The back of a heated floor-standing cabinet is open between two side flanges, whose inner edges stand 269 mm either side of the centre plane, and a top flange that ends 913 mm above the ground; this part closes the opening from inside, down to a removable service cover whose upper edge is at 288 mm. The cover is 1.5 mm thick and lies in the flanges' plane, and its upper four M5 screws, 79 and 237 mm either side of centre and 278 mm up, must find threads here. The part carries a glued 20 mm insulating board inside and labels outside, helps to keep the cabinet square against about 200 N of sideways shaking, and must fit between walls 308 mm either side of centre and under a top at 952 mm; 400 are needed a year.

The panel closes a large opening, gives four screws a thread and braces the frame. A flat sheet does all three, so it is laser-cut from 1.5 mm DC01, the cover's thickness, with no folds.

It measures 586 × 666 mm. That laps the side flanges by 24 mm and the top flange by 22 mm, which is room for a row of spot welds. Its lower edge, at 269 mm, reaches 19 mm behind the service cover, so the joint has no open gap.

An M5 thread cut in 1.5 mm sheet would have less than two turns. The four holes are therefore 6.4 mm, for clinch nuts pressed in from the inside.

As a shear panel it is hardly loaded: 200 N / (586 × 1.5) = 0.23 MPa.

The part in build123d (millimetres):

```python
"""Rear panel."""

from build123d import *

UP = (0, 0, 1)
FRONT = (0, 1, 0)
CUT = Mode.SUBTRACT
HALF = 310
T = 1.5
CLINCH_HOLE = 6.4
REAR_PANEL_Z = (269, 935)
ACCESS_LOW, ACCESS_HIGH = ([(x, 0, z) for x in (-237, -79, 79, 237)] for z in (52, 278))


def on(point, way=UP):
    """The place at a point whose z runs along a way."""
    return Plane(point, z_dir=way).location


def block(x, y, z, mode=Mode.ADD):
    """A box between two values on each axis."""
    with Locations((sum(x) / 2, sum(y) / 2, sum(z) / 2)):
        Box(*(abs(b - a) for a, b in (x, y, z)), mode=mode)


def holes(d, points, way=UP, reach=12):
    """Holes that reach to both sides of their points."""
    with Locations(*[on(p, way) for p in points]):
        Cylinder(d / 2, 2 * reach, mode=CUT)


with BuildPart() as part:
    block((17 - HALF, HALF - 17), (T, 2 * T), REAR_PANEL_Z)
    holes(CLINCH_HOLE, ACCESS_HIGH, FRONT)

result = part.part
```
